At the end of a circuit breaker's closing stroke, a cam swings a lever by 11.4° and drives an oil buffer in; this part is the lever's axle. Measured from the inner face of the rear frame plate, the 12.7 mm thick lever lies between 51.5 and 64.2 mm, with an eye 32 mm across, and a flanged bronze bush of 10 mm bore and 8 mm length sits at each end, the flange faces at 3 and 97 mm. The buffer pushes back with an estimated 2 kN, still to be tested, at 55 mm radius, and the cam with 2 × 55/71 = 1.55 kN at 71 mm, their arms 34° apart, so up to 1.1 kN is left across the axle; the cam's force lies 12 mm in front of the lever's middle. It must last 10,000 strokes in damp air under a hood; output is 1,500 a year.

Both forces act on the same lever, so the axle carries no torque, only bending. Across a span of 102 mm, 1.1 kN gives 465 N × 59 mm = 27 N m at the lever, and the cam's offset adds up to 1,550 N × 12 mm × 59/102 = 11.

A plain 10 mm bar to suit the bushes would then see 38,000 / 98 mm³ = 390 MPa beside a weld, too much for repeated strokes. The middle is therefore 16 mm thick, which brings the stress down to 38,000 / 402 = 95 MPa and still leaves about 8 mm of lever round it.

The ends are turned down to journals of 9.95 mm. The more heavily loaded bush carries up to 820 N / (10 × 8 mm) = 10 MPa. The shoulders stand 93.6 mm apart between flanges 94 mm apart, so they locate the lever with 0.4 mm of end play and need no clips. S355 suits the weld to the lever.

The part in CadQuery (millimetres):

```python
"""Buffer shaft."""

import cadquery as cq

RUN = 0.05
BUSH_FLANGE = 3
PLATE_GAP = 100
END_PLAY = 0.2
SHOULDERS = (BUSH_FLANGE + END_PLAY, PLATE_GAP - BUSH_FLANGE - END_PLAY)
BRAKE_D = 16

brake_seat = (
    cq.Workplane("XY", origin=(0, 0, SHOULDERS[0]))
    .circle(BRAKE_D / 2)
    .extrude(SHOULDERS[1] - SHOULDERS[0])
)

shaft = (
    cq.Workplane("XY", origin=(0, 0, -5))
    .circle((10 - RUN) / 2)
    .extrude(PLATE_GAP + 10)
    .faces("<Z or >Z")
    .edges()
    .chamfer(0.5)
    .union(brake_seat)
)

result = shaft
```
